Closing piece for the underside of a disposable blood cassette.

- Body: clear polycarbonate, 25.5 × 75.5 with 2.5 corners. From its centre, a notch 3 wide at x 8.5 runs in from the +y end to y 33; a pin stands in it.
- The body touches this piece at its rim and on parallel ribs, 0.3 wide at 1.5 mm pitch.
- Between the ribs, blood passes a gap of 6.5 µm, which may not open by more than 0.5 µm at 114 mbar.
- Below is a flat clamp floor with an open window of 16 × 48, so the middle has no support.
- Cells are viewed through it with a microscope, which wants it thin: 0.3 mm at most.
- Nothing may be added that could dissolve into blood or fill the gap.
- 100 a year with new instruments, and one more for each run.

Glue would creep into a 6.5 µm gap, so the piece is bonded by heat alone. That asks for the body's own plastic: clear polycarbonate film.

Stiffness sets the thickness. Between ribs the film spans 1.5 - 0.3 = 1.2 mm. At 114 mbar, 0.2 mm film with its edges held bends by p L⁴ / (32 E t³) = 0.0114 × 1.2⁴ / (32 × 2,300 × 0.2³) = 0.00004 mm, or 0.04 µm. Past the ends of the ribs it bends further, so the gap there must be measured. Film of 0.05 mm would bend 64 times as far, 2.6 µm, and let cells through.

The outline repeats the body's, notch included, so the pin passes both. It is cut by laser. There are no holes: the ports are in the body, and this face stays whole.

The part in CadQuery (millimetres):

```python
"""Cassette cover."""

import cadquery as cq

CASSETTE = (25.5, 75.5)
FILM_T = 0.2
KEY_NOTCH = 3
KEY_NOTCH_AT = (8.5, 34.5)

key_notch = (
    cq.Workplane("XY")
    .center(KEY_NOTCH_AT[0], KEY_NOTCH_AT[1] + 3)
    .slot2D(6 + KEY_NOTCH, KEY_NOTCH, 90)
    .extrude(FILM_T)
)

film = (
    cq.Workplane("XY")
    .box(*CASSETTE, FILM_T, centered=(True, True, False))
    .edges("|Z")
    .fillet(2.5)
    .cut(key_notch)
)

result = film
```
